- Keep nine bearing balls evenly apart; two of these halves close round them from opposite sides.
- Datum: shaft axis and ball plane, where the halves meet.
- Balls: 11.11 mm, on a 53.5 mm circle, 40 degrees apart; they must roll freely and carry the cage.
- Rivets: nine, 1.6 mm shank when set, midway between the balls on the same circle.
- Room: between the inner ring at 47 mm and the outer ring's shoulder at 60.5 mm diameter; seals stand 7.3 mm from the ball plane. Touch none of them.
- Motion: 0.396 of shaft speed, so 990 rpm at 2,500 rpm, either way.
- In grease, -10 to 80 °C.
- 200,000 a year.

Both halves can be the same piece if each has flats on the ball plane and a dome over every ball. I press it from 1 mm DC01 strip: a wide ring is waved into pockets, then its edges are trimmed and the holes pierced.

Each pocket has a 5.755 mm radius, 0.2 mm more than the ball's, so the balls roll freely and still carry the cage. The dome's outside reaches 6.76 mm from the ball plane and clears the seal by about 0.5 mm.

The band is 5.4 mm wide, from 48.1 to 58.9 mm diameter. That leaves 0.55 mm to the inner ring and 0.8 mm to the outer. Bends of 2 mm radius join domes to flats; they let the strip draw into the pockets and still leave about 2.1 mm of flat at each rivet.

CAD program (OpenSCAD, mm):

```openscad
// Cage half.

$fn = 96;

BALLS = 9;
BALL_D = 11.11;
PITCH_D = 53.5;
CAGE_T = 1;
CAGE_W = 5.4;
CAGE_BEND = 2;
POCKET_PLAY = 0.2;
RIVET_HOLE = 1.6;
POCKET_R = BALL_D / 2 + POCKET_PLAY;

// Centre of the bend between a dome and the flats.
BEND_Z = CAGE_BEND + CAGE_T;
BEND_X = sqrt(pow(POCKET_R + BEND_Z, 2) - pow(BEND_Z, 2));
BEND_A = asin(BEND_Z / (POCKET_R + BEND_Z));

RING_FN = 180;
DOME_FN = 48;
RIVET_FN = 32;
BALL_STEPS = 9;
BEND_STEPS = 6;
BRIM = 0.1;
eps = 0.1;

// Places children around the pitch circle, the first at angle start.
module around(start) {
    for (i = [0 : BALLS - 1])
        rotate(start + i * 360 / BALLS)
            translate([PITCH_D / 2, 0])
                children();
}

// Section of a dome's skin, lift above the ball side: brim, bend, then up to the pole.
function skin(lift) = concat(
    [[BEND_X + BRIM, lift]],
    [for (i = [0 : BEND_STEPS - 1])
        let (t = 270 - i * (90 - BEND_A) / BEND_STEPS)
        [BEND_X, BEND_Z] + (BEND_Z - lift) * [cos(t), sin(t)]],
    [for (i = [0 : BALL_STEPS - 1])
        let (t = BEND_A + i * (90 - BEND_A) / BALL_STEPS)
        (POCKET_R + lift) * [cos(t), sin(t)]],
    [[0, POCKET_R + lift]]
);

// The strip of a domed shell that spans the width of the cage.
module dome() {
    outside = skin(CAGE_T);
    inside = skin(0);

    intersection() {
        rotate_extrude($fn = DOME_FN)
            polygon(concat(
                outside,
                [for (i = [len(inside) - 1 : -1 : 0]) inside[i]]
            ));
        translate([-0.8 * CAGE_W, -BALL_D, -1])
            cube([1.4 * CAGE_W, 2 * BALL_D, BALL_D]);
    }
}

// The flats between the domes, with the rivet holes.
module flats() {
    linear_extrude(CAGE_T)
        difference() {
            circle(d = PITCH_D + 2 * CAGE_W);
            around(90) circle(BEND_X + BRIM / 2);
            around(90 + 180 / BALLS) circle(d = RIVET_HOLE, $fn = RIVET_FN);
        }
}

module ring(width) {
    translate([0, 0, -eps])
        linear_extrude(POCKET_R + CAGE_T + 2 * eps)
            difference() {
                circle(d = PITCH_D + width, $fn = RING_FN);
                circle(d = PITCH_D - width, $fn = RING_FN);
            }
}

intersection() {
    union() {
        flats();
        around(90) dome();
    }
    ring(CAGE_W);
}
```
